- Hollow motor shaft of a robot joint; 1.6 N m peak from the motor, 1.8 from the brake, 3,030 rpm.
- Heights run from the front bearing's upper face:
  - wave generator, bore 23 H7: −38 to −27.5, pressed on
  - grease seal, 25 mm lip: −12.5 to −8.5
  - bearings 25 × 37 × 7: from −7 and from 34.4
  - magnet rotor, bore 27, bonded: 6 to 28
  - brake stack, bore 25.1, but 25 in its star, which must slip round the shaft: from 41.4; its washers, from 44.4, must turn with the shaft and have flats 23.8 apart
  - M25 × 1 nut, 3 high: about 51.7
  - encoder hub, bore 23.2: stands at 55.5
  - bearing 15 × 21 × 4 inside the top end: 53.5 to 57.5, with 1 mm of float below
- A 15.9 mm tube turns inside at joint speed.
- 150 a year.

A rubber lip runs on this shaft in grease at 3,030 rpm, so the steel must harden. I take 420 stainless, turn it, harden the seal's land, and grind the seats.

The diameters step down from a 31 mm collar in the middle, so everything slides on from its own end. The collar stops the magnet rotor, and a 28.4 mm shoulder below it meets the front bearing's inner ring only.

The wave generator's seat is 23.035 mm. Against a 23 H7 bore that is 0.01 to 0.04 mm tight, so it needs no key.

Two flats, 23.6 mm apart, drive the brake's washers. The M25 × 1 thread is 6 mm long, which gives the nut room to set the spring.

The 17 mm bore leaves 0.56 mm round the tube. At the top it opens to 21.03 mm, 5 mm deep, for bearing and float. The wall there is only 1.1 mm, but no drive torque passes that end.

The part in CadQuery (millimetres):

```python
"""Large rotor shaft. Two flats drive the brake's washers. The front bearing's upper face lies at z = -33.5."""

import math
import cadquery as cq

SEAM, SPLINE, STACK, WINDING = 73.5, 12, 22, 5  # SHF-25-100-2SH
SMALL_CAP_TOP, SMALL_HIGH_POST = 58, 20
SLIP = 0.08
BOND = 0.03
LEAD = 0.5
CAM_TIGHT = 0.035
CAP_SCREW_SINK = 3
CAP_BOSS = 3.5
BOARD_T = 1.6
LOW_POST = 25
SHIELD_T = 4
BOARD_Z = SMALL_CAP_TOP - CAP_SCREW_SINK - CAP_BOSS - SMALL_HIGH_POST - BOARD_T
SHIELD_Z = BOARD_Z - LOW_POST - SHIELD_T
JOURNAL_D = 25
BEARING_W = 7
STEADY_D = 21
STEADY_W = 4
STEADY_FLOAT = 1
SHAFT_END_D, SHAFT_BORE, SHAFT_TOP, ROTOR_SEAT_D, COLLAR_D, CAM_BORE = 24.95, 17, 24, 27, 31, 23
WINDING_TOP = -0.5
COLLAR_H = 3
SHAFT_FLATS = 23.6
JOURNAL_TOP = SHIELD_Z + BEARING_W
CLUTCH_Z = JOURNAL_TOP + COLLAR_H
HUB_SEAT_D = 23.2
HUB_FOOT = 22
SPLINE_Z = -SEAM + 0.5
INNER_Z = SPLINE_Z + SPLINE
STACK_Z = WINDING_TOP - WINDING - STACK
FLOOR_Z = STACK_Z - WINDING - 1


def chamfered(corners):
    """Corners of a polygon; a third number breaks that corner by so much."""
    out = []
    for k, (u, v, *size) in enumerate(corners):
        for far in (corners[k - 1], corners[(k + 1) % len(corners)]) if size else ():
            share = size[0] / math.dist((u, v), far[:2])
            out.append((u + (far[0] - u) * share, v + (far[1] - v) * share))
        out += [] if size else [(u, v)]
    return out


def half_section(corners):
    """(radius, z) corners of a round piece."""
    return cq.Workplane("XZ").polyline(chamfered(corners)).close()


JOURNAL_SEAT_D, CAM_SEAT_D, STEADY_SEAT_D = JOURNAL_D + 0.01, CAM_BORE + CAM_TIGHT, STEADY_D + BOND  # k5; a press fit; a slip fit
STEADY_FLOOR, FLATS_FOOT = SHAFT_TOP - STEADY_W - STEADY_FLOAT, CLUTCH_Z - 1


def shaft_section():
    """From the wave generator's seat up: front journal, collar, rotor seat, rear journal, the brake's seat with its thread, and the encoder's seat."""
    low, end, journal, bore, hub = SPLINE_Z + 1.5, SHAFT_END_D / 2, JOURNAL_SEAT_D / 2, SHAFT_BORE / 2, (HUB_SEAT_D - BOND) / 2
    cam, seat, abutment, steady = CAM_SEAT_D / 2, (ROTOR_SEAT_D - SLIP) / 2, JOURNAL_D / 2 + 1.7, STEADY_SEAT_D / 2
    return half_section([
        (bore, low), (cam, low, LEAD), (cam, INNER_Z), (journal, INNER_Z, 0.3), (journal, FLOOR_Z), (abutment, FLOOR_Z), (abutment, FLOOR_Z + 1),
        (COLLAR_D / 2, FLOOR_Z + 1), (COLLAR_D / 2, STACK_Z), (seat, STACK_Z), (seat, SHIELD_Z, 0.3), (journal, SHIELD_Z), (journal, JOURNAL_TOP),
        (end, JOURNAL_TOP + LEAD), (end, HUB_FOOT, 0.4), (hub, HUB_FOOT), (hub, SHAFT_TOP, 0.3), (steady, SHAFT_TOP, 0.3), (steady, STEADY_FLOOR), (bore, STEADY_FLOOR)])


shaft = shaft_section().revolve(360, (0, 0, 0), (0, 1, 0))
flats = (
    cq.Workplane("XY", origin=(0, 0, FLATS_FOOT))
    .pushPoints([(0, (COLLAR_D + SHAFT_FLATS) / 4), (0, -(COLLAR_D + SHAFT_FLATS) / 4)])
    .rect(COLLAR_D, (COLLAR_D - SHAFT_FLATS) / 2)
    .extrude(SHAFT_TOP - FLATS_FOOT)
)

result = shaft.cut(flats)
```
